The tilt drive of a camera head needs a frame for its worm and motor, 100 a year. Datum is the worm's axis at mid-mesh. A 6 mm wide wheel, 50.6 mm across and centred 29.1 mm down, meshes from below. The frame stands on a shim 12.8 mm below the axis, over M3 threads 20 mm to each side and 19 mm along the worm both ways, with 3 mm dowels on the left side, 13 mm both ways. Two flanged bearings, 16 mm outside and 5 mm wide, carry the worm, flanges outward, 20 mm from mid-mesh. A NEMA 14 motor, 28 mm long, lies parallel, 24 mm above. A board bracket needs two M3 threads on the left, 17 mm out, 1.6 mm below the axis and 5.5 mm both ways; a lead clip needs one behind the motor. The worm pushes 300 N either way. All must drop into a greased, sealed well 62 mm round, flattened to 47 mm across.

Alignment of the two bearings decides how the worm runs, so the frame is one piece milled from 6061-T6. Both seats are bored in one pass, measured from the finished sole; the shim then sets the mesh.

Two 4 mm walls stand 16 mm each side of mid-mesh. A 7.5 mm spine on the left joins them and takes the board bracket's threads. One wall rises to carry the motor. The motor's shaft slides in through a 7 mm slot and its pilot then moves into the 22.1 mm hole, so it can go in after the worm. The other wall ends in a short post with the clip's thread.

Lugs 3.3 mm thick carry the four screws, and the dowel holes take the 300 N thrust, so it does not hang on friction. Their rounded corners just clear the well. A 10 mm tunnel through the sole lets the wheel's rim pass.

CAD program (build123d, mm):

```python
"""Worm housing. The tilt worm's. The worm lies along z, with mid-mesh at the origin; +x is up and -y is left. Its sole is screwed down on a shim on the well's floor; its spine carries the board bracket."""

import math
from build123d import *

LEAD_IN = 0.4
SLIP = 0.02  # added to the dowels' holes, so that the housing goes on by hand
PRESS = 0.01
PITCH = {2.5: 0.45, 3: 0.5, 4: 0.7, 5: 0.8, 6: 1, 8: 1.25, 10: 1, 20: 1.5}
CORE = {2.5: 2.05, 3: 2.5, 4: 3.3, 5: 4.2, 6: 5, 8: 6.8, 10: 9, 20: 18.5}
CLEAR = {2.5: 2.9, 3: 3.4, 4: 4.5, 5: 5.5, 6: 6.6, 8: 9}
SUNK_D, SUNK_DEPTH = 7.5, 4.2  # counterbore for an M4 cap screw
LOW_D = 6.2  # counterbore for an M3 screw
BIG_R = 6.5
DOWEL = 3
MODULE = 0.8
TEETH = 60
WORM_D = 10
WORM_BEARING = (8, 16, 5, 18)
MESH_SHIM = 0.3
RIM_RELIEF = (0.6, 1)
WALL_Z, WALL_T, WALL_UNDER, WALL_OVER, SPINE_X, SPINE_Y = 16, 4, -9.5, 10.5, 4.8, -9.5  # a wall each side of the mesh, and the spine that joins them
SPUR_MODULE = 0.5
PINION_TEETH = 32
SPUR_TEETH = 64
MOTOR_S = 35
MOTOR_HOLES = 26
MOTOR_PILOT = 22
MOTOR_SUNK, MOTOR_SLOT = 1.4, 7
HELIX = math.degrees(math.asin(MODULE / WORM_D))
WHEEL_R = MODULE * TEETH / 2 / math.cos(math.radians(HELIX))
CENTRES = WHEEL_R + WORM_D / 2
MOTOR_X = SPUR_MODULE * (PINION_TEETH + SPUR_TEETH) / 2
WALL_FACE = WALL_Z + WALL_T
NECK_TOP = 12
LUG_T = 4
NECK_SCREW = (20, 19)
NECK_DOWEL_Y = 13
HOUSING_W, HOUSING_LUG, HOUSING_LUG_Y, TUNNEL_W = 34, 3, 14, 10
TILT_BOARD_Z = 44.5
TILT_HOLES = ((-6, 17), 12.5)
RACK_SCREW_Y = 5.5
POST_H, HOLDER_AT = 13, 17.5  # the short wall rises behind the motor and carries the leads' clip
DOWN = (Align.CENTER, Align.CENTER, Align.MAX)


def corners(x, y, about=(0, 0)):
    return [(about[0] + i * x, about[1] + j * y) for j in (-1, 1) for i in (-1, 1)]


def on(points, z):
    return [(x, y, z) for x, y in points]


def facing(at, out):
    """A place on a face whose outward normal is out."""
    return Plane(origin=at, z_dir=out).location


def under(points, z):
    return [facing(p, (0, 0, -1)) for p in on(points, z)]


def drill(d, depth):
    Cylinder(d / 2, depth, align=DOWN, mode=Mode.SUBTRACT)


def tap(d, depth, through=False):
    drill(d, depth)
    if not through:
        drill(CORE[d], depth + 3 * PITCH[d])


def mouth(d, width=LEAD_IN):
    Cone(d / 2, d / 2 + width, width, align=DOWN, mode=Mode.SUBTRACT)


def counterbore(d, depth, head=SUNK_D, sunk=SUNK_DEPTH):
    drill(CLEAR[d], depth)
    drill(head, sunk)


def outline(*points):
    """A polygon; a third number rounds that corner."""
    with BuildSketch() as s:
        area = sum(a[0] * b[1] - a[1] * b[0] for a, b in zip(points, points[1:] + points[:1]))
        Polygon(*[p[:2] for p in points][::1 if area > 0 else -1], align=None)
        for x, y, r in (p for p in points if len(p) > 2):
            fillet(s.vertices().sort_by_distance((x, y, 0))[0], r)
    return s.sketch


def prism(sketch, start, end, plane=Plane.XY, mode=Mode.ADD):
    """Extrudes a sketch between two heights over a plane."""
    extrude(plane.offset(start) * sketch, end - start, dir=plane.z_dir, mode=mode)


def cut(sketch, start, end, plane=Plane.XY):
    prism(sketch, start, end, plane, Mode.SUBTRACT)


def oblong(x0, x1, y0, y1, r=0):
    return outline(*[(x, y, r) if r else (x, y) for x, y in ((x0, y0), (x1, y0), (x1, y1), (x0, y1))])


MOTOR_SCREWS = corners(MOTOR_HOLES / 2, MOTOR_HOLES / 2)


def housing_walls(under, spine, half):
    """The motor's wall and the spine; the motor goes in through a slot, and then forward onto its pilot."""
    end = MOTOR_X + MOTOR_S / 2
    prism(outline((under, -half), (end, -half, 4), (end, half, 4), (under, half)), WALL_Z, WALL_FACE)
    prism(oblong(spine, SPINE_X, -half, SPINE_Y), -WALL_Z, WALL_Z)
    cut(oblong(MOTOR_X, end, -MOTOR_SLOT / 2, MOTOR_SLOT / 2), WALL_Z, WALL_FACE)
    with Locations((MOTOR_X, 0, WALL_FACE)):
        drill(MOTOR_PILOT + 0.1, WALL_T)
        with Locations(*MOTOR_SCREWS):
            counterbore(3, WALL_T, LOW_D, MOTOR_SUNK)


def bearing_seats():
    with Locations((0, 0, WALL_FACE), *under([(0, 0)], -WALL_FACE)):
        drill(WORM_BEARING[1] - PRESS, WALL_T)
        mouth(WORM_BEARING[1] - PRESS, 0.3)


HOUSING_SOLE = NECK_TOP + LUG_T + MESH_SHIM - CENTRES
NECK_SCREWS = corners(*NECK_SCREW)
NECK_DOWELS = [(-NECK_SCREW[0], k * NECK_DOWEL_Y) for k in (-1, 1)]
RACK_SCREWS = [(TILT_HOLES[0][1], k * RACK_SCREW_Y) for k in (-1, 1)]


def rim_relief():
    return oblong(-TUNNEL_W / 2, TUNNEL_W / 2, -WALL_Z - RIM_RELIEF[1], WALL_Z + RIM_RELIEF[1], 1.8)


half, (y, z) = HOUSING_W / 2, (v + HOUSING_LUG for v in NECK_SCREW)
with BuildPart() as p:
    housing_walls(HOUSING_SOLE, HOUSING_SOLE, half)
    with BuildSketch() as wall:
        add(oblong(HOUSING_SOLE, SPINE_X, -half, half))
        with Locations((POST_H / 2, 0)):
            SlotCenterToCenter(POST_H, 2 * WALL_OVER)
        fillet(wall.vertices().filter_by(lambda v: abs(v.X - SPINE_X) < 0.01 and abs(v.Y) < WALL_OVER + 0.01), BIG_R)
    prism(wall.sketch, -WALL_FACE, -WALL_Z)
    prism(outline((-HOUSING_LUG_Y, -z), (-HOUSING_LUG_Y, z), (-y, z, HOUSING_LUG), (-y, -z, HOUSING_LUG)), HOUSING_SOLE, WALL_UNDER, Plane.YZ)
    for k in (-1, 1):
        prism(outline((HOUSING_LUG_Y, k * WALL_Z), (HOUSING_LUG_Y, k * z), (y, k * z, HOUSING_LUG), (y, k * WALL_Z)), HOUSING_SOLE, WALL_UNDER, Plane.YZ)
    cut(oblong(-TUNNEL_W / 2, TUNNEL_W / 2, -z, z), HOUSING_SOLE, WALL_UNDER, Plane.YZ)
    cut(rim_relief(), WALL_UNDER, WALL_UNDER + RIM_RELIEF[0], Plane.YZ)
    bearing_seats()
    with Locations(*[facing((TILT_BOARD_Z - x - CENTRES, -half, z), (0, -1, 0)) for x, z in RACK_SCREWS]):
        tap(3, half + SPINE_Y, through=True)
    with Locations(*under([(HOLDER_AT, 0)], -WALL_FACE)):
        tap(3, WALL_T, through=True)
    for d, places in ((CLEAR[3], NECK_SCREWS), (DOWEL + SLIP, NECK_DOWELS)):
        with Locations(*[facing((WALL_UNDER, a, b), (1, 0, 0)) for a, b in places]):
            drill(d, WALL_UNDER - HOUSING_SOLE)

result = p.part
```
